Design the back and sides of a wall cabinet, 400 mm wide, 600 high and 200 deep, for dusty, splashed plant rooms (IP54, 40 °C). Datum: the door's outer face (y = 0, positive inward), mid-width, mid-height.

- Four M8 wall bolts at x = ±180, z = ±280 carry about 20 kg.
- Roof and floor, 1.2 mm thick, lie over the ends. Their own sealing edges fill the front beyond z = ±279.
- The door's foam frame, 354 x 558 inside and 10 wide, must close to 4.0 mm from the door's inner face at y = 1.5.
- Two lock cams at z = ±231 reach x = -186 and pull 65 N each on a face at y = 22.7. The door stay's bracket bears on the same face.
- Hinge leaves, 30 high up to z = 213.5 and -216.5, need a corner with faces at x = 178.2 and y = 6.7; the lower takes 400 N.
- Inside, M8 studs at x = ±152, z = 266 and -258 hold the mounting plate.

We have no press for cabinet panels. Yearly need: 3,000.

Back and sides are one sheet, so the only long seams are at roof and floor. With no large press, it is laser cut and bent on a brake, eight bends in all. Indoors, 1.2 mm DC01 with powder coating is enough and costs less than stainless steel.

Each side turns inward at the front into a flange, then 16 mm forward, then 9 mm outward as a sealing lip. The lip's face lies at y = 5.5, which leaves the foam its 4.0 mm. Water that passes the door's edge runs down the gutter outside the lip. The flange's rear face, at 22.7, is the one the cams pull on, and the back of the lip forms the corner for the hinge leaves.

The sheet is 597.6 mm high, so that roof and floor complete the 600. The lips stop at z = ±279 and the flanges, outside x = ±181, at ±281.4, where the edges of roof and floor take over. The wall holes are 8.5 mm for the M8 bolts.

The part in build123d (millimetres):

```python
"""Shell."""

from build123d import *

WIDTH, HEIGHT, DEPTH = 400, 600, 200
SHEET = 1.2  # also its inside bend radius
OPEN_W, OPEN_H, LIP_END, RETURN, LIP_Y, FACE_Y = 354, 558, 362, 9, 5.5, 21.5  # gutter and sealing lip
WALL_HOLE, WALL_HOLES = 8.5, GridLocations(360, 560, 2, 2).locations
ON = (Align.CENTER, Align.CENTER, Align.MIN)
CUT = Mode.SUBTRACT


def both_sides(half):
    return half + [(-x, y) for x, y in reversed(half)]


def folded(middle, thickness, radius):
    """Section of a bent sheet about its middle line."""
    with BuildSketch() as section:
        with BuildLine():
            FilletPolyline(*middle, radius=radius + thickness / 2)
        trace(line_width=thickness)
    return section.sketch


def gutter(opening, outside):
    """Middle line from the sealing return over lip and front flange to the wall."""
    lip, wall, front, face = (opening + SHEET) / 2, (outside - SHEET) / 2, LIP_Y + SHEET / 2, FACE_Y + SHEET / 2
    return [(opening / 2 + RETURN, front), (lip, front), (lip, face), (wall, face)]


with BuildPart() as shell:
    with BuildSketch():
        add(folded(both_sides(gutter(OPEN_W, WIDTH) + [((WIDTH - SHEET) / 2, DEPTH - SHEET / 2)]), SHEET, SHEET))
    extrude(amount=HEIGHT / 2 - SHEET)
    for width, z in ((LIP_END, OPEN_H / 2), (WIDTH, OPEN_H / 2 + 2 * SHEET)):  # room for the roof's gutter
        with Locations((0, 0, z)):
            Box(width, 2 * (FACE_Y + 2 * SHEET), HEIGHT, align=ON, mode=CUT)
            Box(WIDTH, 2 * FACE_Y, HEIGHT, align=ON, mode=CUT)
    mirror(about=Plane.XY)
    with BuildSketch(Plane.XZ.offset(-DEPTH)), Locations(WALL_HOLES):
        Circle(WALL_HOLE / 2)
    extrude(amount=SHEET, mode=CUT)

result = shell.part
```
